For shipping, a stage's 22 kg carriage must be locked to its base by two removable brackets, one at each side. Design the bracket; we need 120 a year.

Take the M6 thread in the base as datum. It is 12 deep, in the flat floor of a niche 18 mm wide that is open toward the outside and ends in a 9 mm radius centred on the thread. The carriage's side face is upright, 13 mm outside the thread. It has two M4 threads, 8 deep, 56.5 mm above the niche floor, and 31 and 47 mm from the M6 along the travel. Seen from outside, they lie to the right of the M6 on either side of the stage.

The truck may give 3 g knocks along the travel, so each bracket takes 22 x 9.81 x 3 / 2 = 324 N. The customer takes the brackets off before use and keeps them for the next move, perhaps in a damp store. An ordinary hex key should be enough to fit them.

The base thread points up and the carriage threads point sideways, so one bend joins them: a foot in the niche, an upright in the plane of the carriage's side, and an arm along the travel to the two M4 screws.

The foot and upright are 17 mm wide, 0.5 mm clear of the niche on each side. The foot's corners are rounded to 7.5 mm to fit its round end. The arm is 14 mm high.

The knock bends the upright in its own plane. 324 N over about 50 mm, up to the arm, on a section of 17 x 3.04 mm gives some 110 MPa. Mild steel yields at 235 MPa, so the upright holds with a factor of two. The foot is also twisted between its screw and the bend, and that is to be tested. If the foot gives there, the arm takes the whole moment: 324 N x 56.5 mm on a section of 14 x 3.04 mm gives some 184 MPa, a factor of only 1.3.

Laser cutting gives the L-shaped outline and the holes, 4.5 and 6.6 mm, and a single bend lifts the foot. Tumbling takes off sharp edges, and zinc plating protects the steel in storage.

CAD program (OpenSCAD, mm):

```openscad
// Transport bracket. Lies on its outer face: x along the travel, y upward from the foot's underside.

$fn = 96;
eps = 0.01;

CLEAR_4 = 4.5;
CLEAR_6 = 6.6;
WIDTH = 560;
EDGE = WIDTH / 2;
NICHE_Z = 44;
NICHE_X = 267;
LOCK_Y = 167;
ACCESSORY_YS = [-136, -120, 120, 136];
ACCESSORY_Z = 100.5;
LOCK_T = 3.04;
LOCK_R = 2.5;
LOCK_W = 17;
LOCK_ARM = 14;
LOCK_HOLES = [for (y = ACCESSORY_YS) if (y > 0) y - LOCK_Y];
LOCK_TOP = ACCESSORY_Z - NICHE_Z;
LOCK_END = LOCK_HOLES[0] - LOCK_ARM / 2;
LOCK_TOE = EDGE + LOCK_T - NICHE_X;

tip = LOCK_TOE + LOCK_W / 2;

// Quarter arc about the centre of the bend, from angle a to angle b.
function bend(r, a, b, steps = 24) =
    [for (i = [0:steps])
        let (t = a + (b - a) * i / steps, c = LOCK_R + LOCK_T)
        [c + r * cos(t), c + r * sin(t)]];

module section() {
    polygon(concat(
        [[LOCK_TOP, 0], [LOCK_TOP, LOCK_T]],
        bend(LOCK_R, 270, 180),
        [[LOCK_T, tip], [0, tip]],
        bend(LOCK_R + LOCK_T, 180, 270)
    ));
}

// The foot seen along y, with the corners of its toe rounded.
module toe_outline() {
    r = LOCK_W / 2 - 1;
    hull() {
        translate([-LOCK_W / 2, -eps])
            square([LOCK_W, 1]);
        for (side = [-1, 1])
            translate([side * (LOCK_W / 2 - r), tip - r])
                circle(r);
    }
}

module bracket() {
    difference() {
        union() {
            intersection() {
                rotate([90, 0, 90])
                    linear_extrude(LOCK_W + 2, center = true)
                        section();
                translate([0, LOCK_TOP + 1, 0])
                    rotate([90, 0, 0])
                        linear_extrude(LOCK_TOP + 2)
                            toe_outline();
            }
            translate([LOCK_END, LOCK_TOP - LOCK_ARM / 2, 0])
                cube([LOCK_W / 2 - LOCK_END, LOCK_ARM, LOCK_T]);
        }
        for (x = LOCK_HOLES)
            translate([x, LOCK_TOP, -eps])
                cylinder(r = CLEAR_4 / 2, h = LOCK_T + 2 * eps);
        translate([0, LOCK_T + eps, LOCK_TOE])
            rotate([90, 0, 0])
                cylinder(r = CLEAR_6 / 2, h = LOCK_T + 2 * eps);
    }
}

bracket();
```
